The left end of a bench syringe pump's body, 400 a year, keeps out spills and 70% ethanol and must conduct to the earth lead. It sits flush inside a 1.2 mm steel band, 239 mm deep and 80.8 mm high outside, which rises 15.8 mm at the front, then slopes back at 45 degrees to the top; its inside bends have 1.2 mm radius, and its 16 mm bottom flanges at front and back are mitred at the corners. The end rests with half the pump's 3 kg (15 N) on a flat cover that carries the feet, held on from below by two M3 screws 9 mm in from the end face and 45 and 194 mm from the band's front, and it must let four M4 screws with 7.6 mm heads pass upward, 10 mm in and 94, 130, 174 and 210 mm from the front.

The end must close the band, conduct, and give the cover a ledge. Sheet steel of 1.2 mm, laser cut and bent once, needs no mould at 400 a year, and welding it to the band makes the earth path. It is powder coated after welding.

The outline follows the inside of the band, so the weld lies on the flush outer edge, where it can be dressed. The bottom turns in as a 16 mm flange, with the band's 1.2 mm bend radius, so one tool setting serves both.

The flange stops 4 mm short of the band's outer faces and is mitred, to clear the band's own flanges. The reliefs are 3 mm high, above the bend's 2.4 mm outer radius.

An M3 thread in this sheet would have only 1.2 / 0.5 = 2.4 turns, so two 4.2 mm holes take clinch nuts. Four 8.5 mm holes pass the screw heads with 0.45 mm all round and leave 1.75 mm of metal at the flange's edge.

CAD program (OpenSCAD, mm):

```openscad
// Left side. x = 0 is the end's outer face, and x runs into the pump.
// The band's front is at y = FRONT; z = 0 is the bench, under the feet.
// The lists of holes count x from the pump's middle, WIDTH / 2 further in.

$fn = 96;

WIDTH = 200;
FRONT = -152;
BACK = 87;
DECK = 88;
LIP = 23;
SHEET = 1.2;
BEND_R = 1.2;
SLOPE = 45;
KNEE = FRONT + (DECK - LIP) / tan(SLOPE);
FOOT_H = 6;
BASE = FOOT_H + SHEET;
// mitred return flanges and their corner reliefs
FLANGE = 16;
NOTCH_W = 4;
NOTCH_H = 3;
COVER_SCREWS = [for (x = [-91, 91], y = [FRONT + 45, BACK - 45]) [x, y]];
CLINCH_D = 4.2;
PLATE_X = -91;
PLATE_SCREWS = [for (y = [-58, -22, 22, 58]) [1, y]];
// the way up through the flange for the M4 screws and their driver
ACCESS = [for (p = PLATE_SCREWS) [PLATE_X + p[0], p[1]]];
ACCESS_D = 8.5;
CORNERS = [[FRONT, BASE], [FRONT, LIP], [KNEE, DECK], [BACK, DECK], [BACK, BASE]];
eps = 0.01;

function mirrored(half) =
    concat(half, [for (i = [len(half) - 1:-1:0]) [-half[i][0], half[i][1]]]);

// Points of a quarter bend about its centre, from angle a to angle b.
function bend(r, a, b, steps = 24) =
    [for (i = [0:steps])
        let (t = a + (b - a) * i / steps)
        [BEND_R + SHEET + r * cos(t), BEND_R + SHEET + r * sin(t)]];

module housing_section(inset = 0) {
    offset(r = BEND_R + SHEET - inset)
        offset(delta = -BEND_R - SHEET)
            polygon(CORNERS);
}

// A mitred return flange: [along the wall, inward from its outer face].
function flange_plan(wall) =
    let (end = wall / 2 - NOTCH_W, mitre = FLANGE - NOTCH_H)
    mirrored([[end, 0], [end, NOTCH_H], [end - mitre, FLANGE]]);

module side_outline() {
    difference() {
        housing_section(SHEET);
        translate([FRONT, 0])
            square([BACK - FRONT, BASE + NOTCH_H]);
    }
}

// The bent strip's section; its upright runs eps into the side wall.
module flange_section() {
    polygon(concat(
        [[FLANGE, 0], [FLANGE, SHEET]],
        bend(BEND_R, 270, 180),
        [[SHEET, NOTCH_H + eps], [0, NOTCH_H + eps]],
        bend(BEND_R + SHEET, 180, 270)
    ));
}

module flange_hole(p, d) {
    translate([p[0] + WIDTH / 2, p[1], BASE - eps])
        cylinder(d = d, h = SHEET + 2 * eps);
}

module return_flange() {
    difference() {
        intersection() {
            translate([0, BACK, BASE])
                rotate([90, 0, 0])
                    linear_extrude(BACK - FRONT)
                        flange_section();
            translate([0, 0, BASE - eps])
                linear_extrude(NOTCH_H + 3 * eps)
                    polygon([for (p = flange_plan(BACK - FRONT))
                        [p[1], (FRONT + BACK) / 2 - p[0]]]);
        }
        for (p = COVER_SCREWS)
            if (p[0] < 0)
                flange_hole(p, CLINCH_D);
        for (p = ACCESS)
            flange_hole(p, ACCESS_D);
    }
}

union() {
    rotate([90, 0, 90])
        linear_extrude(SHEET)
            side_outline();
    return_flange();
}
```
